This is the body of a 7.5 kW servo motor. It grips the stator, joins the end brackets and sheds heat. Positions run from its front end face and from the axis.

- Stator: steel stack, 162.22 to 162.34 across, from 28 to 208; 111 N m peak.
- Brackets: faces 260 apart; spigots 162.98 across, 7 long, with O-rings. At each end, M8 screws at (±45.5, ±78.5) and a 4 mm dowel at (78.5, 45.5).
- On top: M6 screws at 119.5 ± 8, 35.5 either side; M5 at 208.5 ± 37, 27 either side; an M5 earth screw at 233, 26 to one side; winding leads at 236 through a 27 mm opening.
- M12 mounting bolts with 24 mm washers at (±70.7, ±70.7) must stay reachable from behind.
- Room: 176 square.
- Housing at up to 120 °C; oily shop air.
- 3,000 a year.

The section can be the same from end to end, so I extrude it in aluminium 6063-T6, saw it to 260 mm and machine only the ends, seats and holes. It is a cross, 172 mm over the flats. The corner recesses start 58 mm from the axis, which leaves 0.7 mm beside the mounting washers.

The extruded bore is 160 mm. I open it to 162 from the front as far as 208 mm, and the step left behind stops the stator. Both ends are bored to 163 for the spigots, with a taper that leads the O-ring in.

The stator is held by shrinkage. Aluminium outgrows steel by 11 × 10⁻⁶ per kelvin, so at 120 °C the fit loses 162 × 11 × 10⁻⁶ × 100 = 0.18 mm. The smallest stack has 0.22 mm on the nominal bore, so the bore needs a close tolerance. Over the stator, the wall is 5 mm at the middle of each flat. The top holes break through into the bore, so whatever is screwed on there must be sealed.

The part in FreeCAD (millimetres):

```python
"""Housing. Its axis is z, with z = 0 at the front end face and y up. Sizes named ..._AT count from the motor's mounting face, 25 mm in front of that end."""

import math
import FreeCAD as App
import Part
from FreeCAD import Vector

PITCH = {3: 0.5, 4: 0.7, 5: 0.8, 6: 1, 8: 1.25, 10: 1.5, 16: 2}
TAP_DRILL = {3: 2.5, 4: 3.3, 5: 4.2, 6: 5, 8: 6.8, 10: 8.5, 16: 14}
DRILL_POINT = 140
HOUSING_AT, HOUSING_L, HOUSING_W, FLAT_W = 25, 260, 172, 116
TOP = HOUSING_W / 2
RECESS_CHAMFER, EDGE_R = 7, 2
GROOVES, GROOVE_W, GROOVE_DEPTH, GROOVE_R = (45, 48.5, 52), 1.4, 1, 0.4
SERRATIONS, SERRATION_FIRST, SERRATION_PITCH, SERRATION_W, SERRATION_DEPTH = 12, 66.5, 1.5, 1, 0.4
EXTRUDED_BORE = 160
TIE_X, TIE_Y = 45.5, 78.5  # the M8 screws of both brackets
TIE_THREAD = 21
TIES = [(i * TIE_X, j * TIE_Y) for j in (1, -1) for i in (-1, 1)]
DOWEL = (TIE_Y, TIE_X)
DOWEL_IN = 6
DOWEL_SEAT = 3.98
SPIGOT_D = 163
SOCKET_L = 8
LEAD_AT, LEAD_OPENING = 261, 27
STATOR_AT = 53
STACK_L = 180
STATOR_END = STATOR_AT + STACK_L
STATOR_OD = 162
BOX_AT = 233.5
BOX_SCREWS = [(i * 37, j * 27) for i in (-1, 1) for j in (-1, 1)]
EARTH_SCREW = (24.5, 26)
EYE_AT = 144.5
EYE_SCREWS = [(i * 8, j * 35.5) for i in (-1, 1) for j in (-1, 1)]
FLIP = App.Rotation(Vector(1, 0, 0), 180)


def polar(r, degrees):
    return r * math.cos(math.radians(degrees)), r * math.sin(math.radians(degrees))


def turned(corners, degrees):
    c, s = polar(1, degrees)
    return [(x * c - y * s, x * s + y * c, r) for x, y, r in corners]


def lean(depth, degrees):
    return depth * math.tan(math.radians(degrees))


def revolved(points):
    """A half section (radius, z) revolved about z."""
    corners = [Vector(r, 0, z) for r, z in points]
    face = Part.Face(Part.makePolygon(corners + corners[:1]))
    solid = face.revolve(Vector(0, 0, 0), Vector(0, 0, 1), 360)
    if solid.Volume < 0:
        solid.reverse()
    return solid


def point_length(d):
    return lean(d / 2, 90 - DRILL_POINT / 2)


def drill_depth(d, thread):
    return thread + 3 * PITCH[d]


def drilled(d, depth):
    """What a drill takes out, from z = 0 down."""
    return revolved([(0, 0), (d / 2, 0), (d / 2, -depth), (0, -depth - point_length(d))])


def tapped(d, thread):
    """A blind coarse thread, from z = 0 down."""
    drill, depth = TAP_DRILL[d], drill_depth(d, thread)
    return revolved([(0, 0), (d / 2, 0), (d / 2, -thread), (drill / 2, -thread),
                     (drill / 2, -depth), (0, -depth - point_length(drill))])


def cross_corners():
    """The square of the body, less the four recesses that clear the mounting bolts, as (x, y, corner radius)."""
    a = FLAT_W / 2
    half = []
    for y in GROOVES:
        half += [(TOP, y - GROOVE_W / 2, 0), (TOP - GROOVE_DEPTH, y - GROOVE_W / 2, GROOVE_R),
                 (TOP - GROOVE_DEPTH, y + GROOVE_W / 2, GROOVE_R), (TOP, y + GROOVE_W / 2, 0)]
    half.append((TOP, a, EDGE_R))
    for k in reversed(range(SERRATIONS)):
        x = SERRATION_FIRST + k * SERRATION_PITCH
        half += [(x + SERRATION_W / 2, a, 0), (x, a - SERRATION_DEPTH, 0), (x - SERRATION_W / 2, a, 0)]
    half.append((a + RECESS_CHAMFER, a, 0))
    quarter = [(x, -y, r) for x, y, r in reversed(half)] + half
    return [c for k in range(4) for c in turned(quarter, 90 * k)]


def outline(corners):
    """A closed wire through the corners; those with a radius are square and get rounded."""
    points = [Vector(x, y, 0) for x, y, r in corners]
    arcs, ends = [], []
    for i, (x, y, r) in enumerate(corners):
        p = points[i]
        if not r:
            arcs.append(None)
            ends.append((p, p))
            continue
        start = p + (points[i - 1] - p).normalize() * r
        end = p + (points[(i + 1) % len(points)] - p).normalize() * r
        centre = start + end - p
        middle = centre + (p - centre).normalize() * r
        arcs.append(Part.Arc(start, middle, end).toShape())
        ends.append((start, end))
    edges = []
    for i, arc in enumerate(arcs):
        edges.append(Part.LineSegment(ends[i - 1][1], ends[i][0]).toShape())
        if arc:
            edges.append(arc)
    return Part.Wire(edges)


def socket_profile():
    """The seat of a bracket's spigot, from the housing's end inward, with a lead-in for the O-ring."""
    return [(SPIGOT_D / 2 + 0.55, 0), (SPIGOT_D / 2, 1.5), (SPIGOT_D / 2, SOCKET_L)]


def stator_seat_profile():
    r = STATOR_OD / 2
    return [*socket_profile()[:-1], (SPIGOT_D / 2, SOCKET_L - 0.5), (r, SOCKET_L + 1), (r, STATOR_END - HOUSING_AT)]


def top_holes():
    """The tapped holes in the top flat: thread, distance behind the motor's mounting face, and distance to the side of the axis."""
    return [(6, EYE_AT + x, y) for x, y in EYE_SCREWS] + [(5, BOX_AT + x, y) for x, y in (*BOX_SCREWS, EARTH_SCREW)]


housing = Part.Face(outline(cross_corners())).extrude(Vector(0, 0, HOUSING_L))
housing = housing.cut(Part.makeCylinder(EXTRUDED_BORE / 2, HOUSING_L))
housing = housing.cut(revolved([(0, 0), *stator_seat_profile(), (0, STATOR_END - HOUSING_AT)]))
housing = housing.cut(revolved([(r, HOUSING_L - z) for r, z in [(0, 0), *socket_profile(), (0, SOCKET_L)]]))

holes = []
for z, way in ((0, FLIP), (HOUSING_L, App.Rotation())):
    for x, y in TIES:
        hole = tapped(8, TIE_THREAD)
        hole.Placement = App.Placement(Vector(x, y, z), way)
        holes.append(hole)
    hole = drilled(DOWEL_SEAT, DOWEL_IN + 2)
    hole.Placement = App.Placement(Vector(*DOWEL, z), way)
    holes.append(hole)
for d, x, y in [*top_holes(), (LEAD_OPENING, LEAD_AT, 0)]:
    holes.append(Part.makeCylinder(d / 2, TOP / 2, Vector(y, TOP, x - HOUSING_AT), Vector(0, -1, 0)))
housing = housing.cut(holes)

result = housing
Part.show(result)
```
